Seven instrument housings on a deep-sea sled each need their plain end closed against 50 MPa of sea water, with a proof test at 62.5 MPa. The housing is a 316 stainless tube of 120 mm outside and 81 mm bore, with a flat ground end and four M6 threads on a 106 mm circle, at 45 degrees to the main axes. One housing of about 32 kg hangs by this end: a plastic clamp block, bored to 120 mm, grips the tube right beside the closure, which must rest on the block and not rely on friction, even at twice the weight in a swell.

Sea pressure pushes the cap onto the tube, so the seal belongs between the flat faces. A groove from 42.5 mm radius, 4.6 wide and 2.7 deep, squeezes a 3.5 mm O-ring by 23%. The four 6.6 mm screw holes lie outside it; their screws hold the cap on deck and carry the hanging tube, 0.63 kN at most in a swell.

The cap is turned from 316, like the tube, so the two don't form a galvanic pair. It is 45 mm thick. As a plate supported at the bore it reaches 1.24 × 62.5 × (40.5 / 45)² = 63 MPa at proof, far below the yield of 205; pressure alone would allow less.

An 80.5 mm spigot, 12 long with a chamfered end, centres the cap in the bore. The rim is 128 mm across and stands 4 mm proud of the tube. That ledge rests on the clamp block and carries the hanging housing.

CAD program (OpenSCAD, mm):

```openscad
// Middle blind cap.

$fn = 192;

d = 120;
wall = 20;
cap = 45;
screw_r = 53;
hone = 0.5; // the tubes are cold-drawn for honing, and so much comes off their walls
cap_rim = 4;
cap_chamfer = 2;
spigot_l = 12;
spigot_play = 0.5;
lead_in = 1;

// O-ring cord: land inside the groove, its width and depth
groove_land = 2;
groove_w = 4.6;
groove_depth = 2.7;

clearance = 6.6; // M6
eps = 0.01;

bore_r = d / 2 - wall + hone;
seal_id = 2 * (bore_r + groove_land);

// From the spigot's end to the outer face; the seal face is z = 0.
module cap_body() {
    spigot = bore_r - spigot_play / 2;
    rim = d / 2 + cap_rim;
    rotate_extrude()
        polygon([
            [0, -spigot_l],
            [spigot - lead_in, -spigot_l],
            [spigot, -spigot_l + lead_in],
            [spigot, 0],
            [rim - lead_in, 0],
            [rim, lead_in],
            [rim, cap - cap_chamfer],
            [rim - cap_chamfer, cap],
            [0, cap]
        ]);
}

// The face groove for an O-ring of that bore.
module seal_groove(inner_d) {
    rotate_extrude()
        translate([inner_d / 2, -eps])
            square([groove_w, groove_depth + eps]);
}

module cap_screw_holes() {
    for (k = [0:3])
        rotate([0, 0, 45 + 90 * k])
            translate([screw_r, 0, -eps])
                cylinder(d = clearance, h = cap + 2 * eps);
}

difference() {
    cap_body();
    seal_groove(seal_id);
    cap_screw_holes();
}
```
